- In a three-pole circuit breaker, a main shaft works each pole through a link. Two of these cranks, side by side, form the fork that holds the link's pin at an outer pole.
- Main shaft: 40 mm diameter, turning 35 degrees. The crank must stay fixed to it for life.
- Link pin: 11.95 mm diameter, its axis 40.5 mm from the shaft's axis and parallel to it.
- Measured from the link's middle plane, each crank's inner face is at 7 mm; the link is 12 mm wide. The pin has 31.2 mm between head and clip, and both cranks must fit in that.
- The link carries up to 1850 N, shared by the two cranks.
- 8,000 a year, for 25,000 operations each, indoors.

Each crank takes half the link's load, 925 N. That is little for a steel plate, so ease of making decides: the outline is laser-cut from 8 mm S355, which welds well, and only the eye is reamed.

The two cranks and the link's gap come to 30 mm, which leaves the pin 1.2 mm of end play for what welding shifts.

The eye is 24 mm across. Beside its hole the steel carries 925 / ((24 - 12.2) x 8) = 10 MPa.

I ream the hole to 12.2 mm before welding. The jig then holds the crank by this eye, and the 0.25 mm of play on the pin covers what is left of misalignment between the fork's two eyes. Reaming afterwards would mean handling the whole shaft.

The hub's hole is 40.3 mm, so the crank slides along the shaft to its place. Its 52 mm outside leaves a ring almost 6 mm wide for the fillet weld. Straight flanks join hub and eye.

The part in CadQuery (millimetres):

```python
"""Pole crank. Its inner face is at z = 0, which is 7 mm from the link's middle plane; the main shaft's axis is the z axis."""

from math import acos, cos, sin
import cadquery as cq

MAIN_D = 40
CRANK_T = 8
CRANK_R = 40.5
PIN_D = 12
EYE_R = 12
FORK_BORE = PIN_D + 0.2  # reamed before welding; the jig holds the two eyes of a fork in line within this play
ARM_HUB_R = 26

# A hub with a tapered arm to the eye
spread = acos((ARM_HUB_R - EYE_R) / CRANK_R)
hub_x, hub_y = ARM_HUB_R * cos(spread), ARM_HUB_R * sin(spread)
eye_x, eye_y = CRANK_R + EYE_R * cos(spread), EYE_R * sin(spread)

result = (
    cq.Workplane("XY")
    .moveTo(hub_x, -hub_y)
    .lineTo(eye_x, -eye_y)
    .threePointArc((CRANK_R + EYE_R, 0), (eye_x, eye_y))
    .lineTo(hub_x, hub_y)
    .threePointArc((-ARM_HUB_R, 0), (hub_x, -hub_y))
    .close()
    .extrude(CRANK_T)
    .faces(">Z")
    .workplane(origin=(0, 0, 0))
    .hole(MAIN_D + 0.3)
    .moveTo(CRANK_R, 0)
    .hole(FORK_BORE)
)
```
